A small servo turns a robot's hand, and its ears must be held down onto the wrist. Datum is the underside of the ears, on the output axis; z points to the hand.

The wrist's face behind the ears is 58 x 25 mm. The ears are 2.5 mm thick. The case is 40.4 x 20 mm, rises to z = 10 and is centred 10.1 mm from the axis along its length. Four 2.9 mm tapping screws go into the wrist on 49.5 x 10 mm about the same centre.

A 20 mm round horn turns on the axis, with its front face at z = 16.6. The hand is bolted to that face and sweeps 90 degrees each way across the whole front. Fingers and leaves should not get behind the horn.

Hand and fruit bend the joint with 0.3 N m; the servo stalls at 2 N m. Five a year.

The cap presses on the ears and fills the space up to the turning hand. It starts on top of the ears and ends at z = 16.1, so the hand clears it by 0.5 mm. Its outline repeats the wrist's 58 x 25 mm face, with rounded corners.

Inside, a 41 x 20.6 mm pocket fits over the case and stops at z = 12, 2 mm above it. The roof that remains has a 21 mm hole. This leaves 0.5 mm round the horn and closes off the space behind it.

The bending load is at most 0.3 / 0.010 = 30 N, when it acts across the narrow spacing of the screws. Their heads are sunk in 6 mm bores so the hand can pass, with 7 mm of material under each head.

PA12 printed from powder forms the pocket, the thin 2.2 mm side walls and the bores in one piece.

CAD program (CadQuery, mm):

```python
"""Wrist cap. Clamps the roll servo's ears and shrouds its horn."""

import cadquery as cq

M3 = 3
CLEAR = {M3: 3.4}
STANDARD = dict(length=40.4, width=20, ear_t=2.5, pitch=49.5, across=10, up=10, nose=10.1, top=16.6)
SERVO_PLAY = 0.3
HORN_HOLE = 21
RUN_GAP = 0.5


def grid_of(dx, dy, at=(0, 0)):
    return [(at[0] + x * dx / 2, at[1] + y * dy / 2) for x in (-1, 1) for y in (-1, 1)]


def servo_middle(servo):
    return servo["nose"] - servo["length"] / 2


def ear_holes(servo):
    return grid_of(servo["pitch"], servo["across"], (servo_middle(servo), 0))


CAP_FLOOR = 7

face = STANDARD["top"] - RUN_GAP
pocket = (
    cq.Workplane("XY")
    .center(servo_middle(STANDARD), 0)
    .rect(STANDARD["length"] + 2 * SERVO_PLAY, STANDARD["width"] + 2 * SERVO_PLAY)
    .extrude(STANDARD["up"] + 2)
)
horn_hole = cq.Workplane("XY").circle(HORN_HOLE / 2).extrude(face)

cap = (
    cq.Workplane("XY", origin=(0, 0, STANDARD["ear_t"]))
    .center(servo_middle(STANDARD), 0)
    .rect(58, 25)
    .extrude(face - STANDARD["ear_t"])
    .edges("|Z")
    .fillet(4)
    .cut(pocket)
    .cut(horn_hole)
)
cap = (
    cap.copyWorkplane(cq.Workplane("XY", origin=(0, 0, face)))
    .pushPoints(ear_holes(STANDARD))
    .cboreHole(CLEAR[M3], 6, face - STANDARD["ear_t"] - CAP_FLOOR)
)

result = cap
```
